We need a contact that takes 16 A at 230 V from a campsite coupler to a stranded core of 1 to 2.5 mm², stripped 8 mm. There are two in each inlet, so 80,000 a year.

Measure from the back of the plastic floor that holds it, forward positive. The floor is 3.5 mm thick with a 5.52 mm hole, and the contact must seal that hole. In front, the standard wants a 5 mm round pin, 36.5 mm beyond the floor. Behind is a round seat, 8.59 mm at its narrowest, then a pocket that ends at −17.6 mm with a 4.3 mm wire entry on the axis. An M3×8 screw with a domed tip comes in from one side at −13.5 mm and clamps the core. Plugging and unplugging put 50 N on it each way. Damp air gets in.

Pin and terminal are one piece, so the current crosses no extra joint. Everything but the screw's thread is round about one axis, so it is turned from free-cutting brass, then cross-drilled and tapped.

The 5 mm pin carries 16 / 19.6 = 0.8 A/mm² and has a tip rounded by 2 mm to find its sleeve. A 5.6 mm neck presses into the 5.52 mm hole and seals it, and a short cone leads it in. Behind it the barrel is 8.5 mm across and 17.5 mm long, which leaves 0.1 mm of end play in the pocket. Its front shoulder takes the pull and its back end the push.

The wire bore is 3.2 mm across and 8 mm deep, with a lead-in that gathers the strands. The screw crosses it halfway, through 2.65 mm of brass, about five threads.

CAD program (OpenSCAD, mm):

```openscad
// Live pin.

$fn = 96;

LIVE_D = 5;
LIVE_L = 36.5;
NECK_STEP = 0.3;
COLLAR_T = 3.5;
LIVE_BARREL = [8.5, 17.5];
LIVE_SCREWS = [-13.5];
WIRE_D = 3.2;
WIRE_DEPTH = 4;
TERMINAL_M = 3;
BREAK = 0.3;
LEAD_IN = 0.5;
DRILL_POINT = WIRE_D / 2 * tan(31);
eps = 0.01;

function tip_r(d) = d / 2 - 0.5;

// A profile of [r, z] revolved about z
module turned(profile) {
    rotate_extrude() polygon(profile);
}

module live_pin(d, length, barrel, screws) {
    barrel_d = barrel[0];
    barrel_l = barrel[1];
    neck = d / 2 + NECK_STEP;
    top = COLLAR_T + length;
    tip = tip_r(d);
    r = WIRE_D / 2;
    end = screws[0] + WIRE_DEPTH;

    difference() {
        turned(concat(
            [
                [0, -barrel_l],
                [barrel_d / 2 - BREAK, -barrel_l],
                [barrel_d / 2, BREAK - barrel_l],
                [barrel_d / 2, 0],
                [neck, 0],
                [neck, COLLAR_T - NECK_STEP],
                [d / 2, COLLAR_T]
            ],
            // Rounded tip
            [for (i = [0 : 24]) let (a = i * 90 / 24)
                [d / 2 - tip + tip * cos(a), top - tip + tip * sin(a)]],
            [[0, top]]
        ));

        // Wire bore with a lead-in, and the M3 threads across it
        turned([
            [0, -barrel_l - eps],
            [r + LEAD_IN, -barrel_l - eps],
            [r + LEAD_IN, -barrel_l],
            [r, LEAD_IN - barrel_l],
            [r, end],
            [0, end + DRILL_POINT]
        ]);
        for (z = screws)
            translate([0, 0, z])
                rotate([0, 90, 0])
                    cylinder(h = barrel_d, r = TERMINAL_M / 2);
    }
}

live_pin(LIVE_D, LIVE_L, LIVE_BARREL, LIVE_SCREWS);
```
